An operator's touchscreen, three push buttons and a key switch need a case that stands on a swivel beside a packing machine. Measure from the middle of the front face: x across, y up, z back.

- Touchscreen: 1.1 kg, bezel 286 × 226, cut-out 260 × 200, M4 screws on 274 × 160, 36 deep behind the face.
- Buttons: 22.5 mm holes (IEC 60947-5-1), the largest cap 40 across. Contact blocks are 30 × 30 and reach 42 back.
- Swivel below: 20 mm cable bore and two M5 screws 48 apart in x, centred 32 behind the front. Its flange is 66 wide in x and 40 deep.
- A separate 304 plate, 280 × 50 × 5 with the same three holes, is welded to the floor inside, centred over the swivel.
- A separate rear cover slides in between the sides, held by M3 screws 11 from the rear edge.
- A hand may push 50 N at the top of the display.
- Wiped daily. 60 a year.

This is a shallow box with its back open, so I fold it from one 1.5 mm 304 blank: 320 × 320, 60 deep. All holes are laser-cut in the flat. The corners between the flanges stay open.

The screen window sits 35 above the middle. That leaves 12 mm over the bezel, and room for a row of buttons at y −112, whose largest cap is 14 mm below the bezel. The 60 mm depth leaves about 17 behind the contact blocks.

The floor has the 20 mm cable hole and the two swivel holes; each side has two 3.4 mm holes for the cover.

With open corners, a push on the display passes to the floor through the front fold alone. 50 N at 277 above the floor is 13.9 N m, and 314 mm of fold in 1.5 sheet sees 118 MPa. That is acceptable for 304, which yields at about 210 MPa.

Over the swivel's flange the three holes leave only 35 mm of width for the same moment. The 1.5 mm floor alone would see over 1000 MPa there and yield; the 5 mm plate welded on it sees 95 MPa at most. So the housing must not be used without that plate.

The part in build123d (millimetres):

```python
"""Screen housing."""

from build123d import *

SKIN_T = 1.5
SWIVEL_BOLTS = 48
HOUSING = 320
HOUSING_D = 60
HOUSING_AXIS = 32
SCREEN_UP, SCREEN_CUT, SCREEN_BOLTS = 35, (260, 200), [(x, y) for x in (-137, 137) for y in (-80, 80)]  # 10 inch panel
BUTTONS, BUTTON_Y = {"Stop button": -100, "Key switch": -40, "Start button": 40, "Reset button": 100}, -112
COVER_BOLTS = (-110, 110)
CLEAR = {3: 3.4, 4: 4.5, 5: 5.5, 6: 6.6, 8: 9, 10: 11}
X, Y, Z = Vector(1, 0, 0), Vector(0, 1, 0), Vector(0, 0, 1)
ADD, CUT = Mode.ADD, Mode.SUBTRACT
ON_BASE = (Align.CENTER, Align.CENTER, Align.MIN)


def seat(point, way=Z, across=None):
    """A place at point, with its z along way and its x along across."""
    return Plane(Vector(point), x_dir=across, z_dir=way).location


def pegs(points, way, d, length, mode=ADD):
    with Locations(*[seat(p, way) for p in points]):
        Cylinder(d / 2, length, align=ON_BASE, mode=mode)


def drill(points, way, d, depth):
    pegs(points, way, d, depth, CUT)


def strip(points, t, radii=None):
    """Section of a bent sheet, t thick to the left of the line through points; the inner radii are t unless given."""
    line = [Vector(p) for p in points]
    left = [Z.cross(b - a).normalized() for a, b in zip(line, line[1:])]
    other = [line[0] + left[0] * t, *[p + (a + b) * t / (1 + a.dot(b)) for p, a, b in zip(line[1:], left, left[1:])], line[-1] + left[-1] * t]
    bends = [(r, a.cross(b).Z > 0) for r, a, b in zip(radii or [t] * len(line), left, left[1:])]
    with BuildSketch() as section:
        with BuildLine():
            FilletPolyline(line, radius=[r + t * outside for r, outside in bends])
            FilletPolyline(other, radius=[r + t * (not outside) for r, outside in bends])
            Line(line[0], other[0])
            Line(line[-1], other[-1])
        make_face()
    return section.sketch


def pan(w, h, depth, t):
    """A sheet with four flanges toward +z, its show face on z = 0; the corners between them stay open."""
    for plane, across, along in ((Plane.XZ, w, h), (Plane.YZ, h, w)):
        extrude(plane * strip([(-across / 2, depth), (-across / 2, 0), (across / 2, 0), (across / 2, depth)], t), along / 2 - 2 * t, both=True)


with BuildPart() as housing:
    pan(HOUSING, HOUSING, HOUSING_D, SKIN_T)
    with BuildSketch():
        with Locations((0, SCREEN_UP)):
            Rectangle(*SCREEN_CUT)
    extrude(amount=SKIN_T, mode=CUT)
    drill([(x, SCREEN_UP + y, 0) for x, y in SCREEN_BOLTS], Z, CLEAR[4], SKIN_T)
    drill([(x, BUTTON_Y, 0) for x in BUTTONS.values()], Z, 22.5, SKIN_T)  # IEC 60947-5-1 button holes
    drill([(0, -HOUSING / 2, HOUSING_AXIS)], Y, 20, SKIN_T)
    drill([(a * SWIVEL_BOLTS / 2, -HOUSING / 2, HOUSING_AXIS) for a in (-1, 1)], Y, CLEAR[5], SKIN_T)
    for way in (X, -X):
        drill([(-way.X * HOUSING / 2, y, HOUSING_D - 11) for y in COVER_BOLTS], way, CLEAR[3], SKIN_T)

result = housing.part
```
